Two brake wires leave a motor housing through a 4.5 mm hole and must turn sideways, toward the shaft's tip, into a 5 mm cable. The housing offers a flat pad, 13.6 mm along the motor and 20 mm across. From its centre, with x toward the tip, the hole is at x = -2 mm and four M2 pan screws with 4 mm heads are at x = ±4.6, y = ±7.6 mm. The cable gland has an M8 x 1 thread 3.8 mm long and a nut 12.2 mm across; past the pad, the housing's surface lies 1.8 mm lower. A 1 mm rubber sheet seals the pad and wants to be squeezed by a fifth. The joint must hold to IP67: no dust gets in, and half an hour under 1 m of water does no harm. There is 18 mm of height free. 20,000 a year.

A hollow block with a threaded side is a moulding job: glass-filled, flame-retardant PBT, with the gland's thread tapped afterwards.

The flange covers the pad at 13.6 x 20 mm and is 1.6 mm thick. Four feet in its corners stand down 0.8 mm. They take the screws' force on the metal and leave the 1 mm rubber squeezed by a fifth, however hard the screws are driven.

The gland's axis lies 5.3 mm above the flange's underside, 6.1 mm above the pad, so the nut just reaches pad level and clears the lower surface beyond. The body is 10.8 mm wide and 10.7 mm high, which leaves about 1.4 mm round the thread. The threaded hole is 4.2 mm deep, a little more than the gland's stub.

Two arms reach sideways between the screws, 4.4 mm wide, and clear their heads by 0.4 mm. They are hollow too, so the walls stay near 1.25 mm. The inside opens downward, with 0.6° of draft.

CAD program (CadQuery, mm):

```python
"""Brake outlet."""

from math import radians, tan
import cadquery as cq

DRAFT = 0.6
M2_HOLE = 2.3
OUTLET_W, OUTLET_PITCH, OUTLET_FLANGE, OUTLET_BAR, OUTLET_WALL, OUTLET_NOSE, HEAD_ROOM = 20, 15.2, 1.6, 10.8, 1.25, 4, 2.4
GASKET_GAP = 0.8
GLAND_THREAD = 8
BRAKE = dict(length=13.6, pitch=9.2, axis=5.3, back=-6.8)


def slope(angle, length):
    return tan(radians(angle)) * length


def shape(corners, z=0):
    """The outline of a polygon; the third number rounds that corner."""
    face = cq.Face.makeFromWires(cq.Wire.makePolygon([cq.Vector(x, y, z) for x, y, _ in corners], close=True))
    for x, y, radius in corners:
        place = cq.Vector(x, y, z)
        face = face.fillet2D(radius, [v for v in face.Vertices() if (v.Center() - place).Length < 1e-4])
    return face.outerWire()


def inset(corners, by):
    """The corners of an anticlockwise polygon whose sides have moved inward."""
    points, moved = [cq.Vector(x, y, 0) for x, y, _ in corners], []
    for before, here, after, corner in zip(points[-1:] + points, points, points[1:] + points[:1], corners):
        a, b = (cq.Vector(0, 0, 1).cross(way).normalized() for way in (here - before, after - here))
        spot = here + (a + b) * (by / (1 + a.dot(b)))
        moved.append((spot.x, spot.y, corner[2] - by if a.cross(b).z > 0 else corner[2] + by))
    return moved


def drafted(side, height, angle=DRAFT):
    """A prism, symmetric about the X axis, that narrows with the draft angle."""
    corners = [(x, -y, r) for x, y, r in side] + side[::-1]
    top = inset(corners, slope(angle, height))
    return cq.Workplane(obj=cq.Solid.makeLoft([shape(corners), shape(top, height)], True))


def outlet_room(outlet):
    """The hollow under an outlet block: a channel to the gland, and side bays in the side arms."""
    back, front, half = outlet["back"] + OUTLET_WALL, outlet["length"] / 2 - OUTLET_NOSE, OUTLET_BAR / 2 - OUTLET_WALL
    bay, reach = outlet["pitch"] / 2 - HEAD_ROOM - OUTLET_WALL, OUTLET_W / 2 - OUTLET_WALL - 0.3
    side = [(back, half, 0.6), (-bay, half, 0.4), (-bay, reach, 0.6), (bay, reach, 0.6), (bay, half, 0.4), (front, half, 0.6)]
    return drafted(side, outlet["axis"] + OUTLET_BAR / 2 - OUTLET_WALL)


def outlet_blank(outlet):
    """A block that turns the wires toward the shaft: flange on z = 0, a flat seat for the gland on +X."""
    seat = outlet["length"] / 2
    front, back, top = seat + 1, outlet["back"] + 0.1, outlet["axis"] + OUTLET_BAR / 2
    half, arm, reach = OUTLET_BAR / 2, outlet["pitch"] / 2 - HEAD_ROOM, OUTLET_W / 2 - 0.2
    side = [(back, half, 1), (-arm, half, 0.6), (-arm, reach, 1), (arm, reach, 1), (arm, half, 0.6), (front, half, 0.6)]
    low = (True, True, False)

    block = drafted(side, top).faces(">Z").edges().fillet(0.4)
    block = block.cut(cq.Workplane(origin=(seat, 0, -1)).box(5, 2 * OUTLET_W, top + 2, centered=(False, True, False)))

    # four feet take the screws' force, and leave the gasket squeezed by a fifth
    base = cq.Workplane(origin=(0, 0, -GASKET_GAP))
    flange = (
        base.box(outlet["length"], OUTLET_W, GASKET_GAP + OUTLET_FLANGE, centered=low)
        .edges("|Z")
        .fillet(1.5)
        .cut(base.box(2 * OUTLET_W, OUTLET_BAR + 0.6, GASKET_GAP, centered=low))
        .cut(base.box(2 * arm + 0.6, 2 * OUTLET_W, GASKET_GAP, centered=low))
    )
    holes = (
        base.rarray(outlet["pitch"], OUTLET_PITCH, 2, 2)
        .circle(M2_HOLE / 2)
        .extrude(GASKET_GAP + OUTLET_FLANGE)
    )
    return block.union(flange).cut(outlet_room(outlet)).cut(holes)


outlet = BRAKE

nose = (
    cq.Workplane("YZ", origin=(outlet["length"] / 2, 0, outlet["axis"]))
    .circle(GLAND_THREAD / 2)
    .extrude(-OUTLET_NOSE - 0.2)
)

result = outlet_blank(outlet).cut(nose)
```
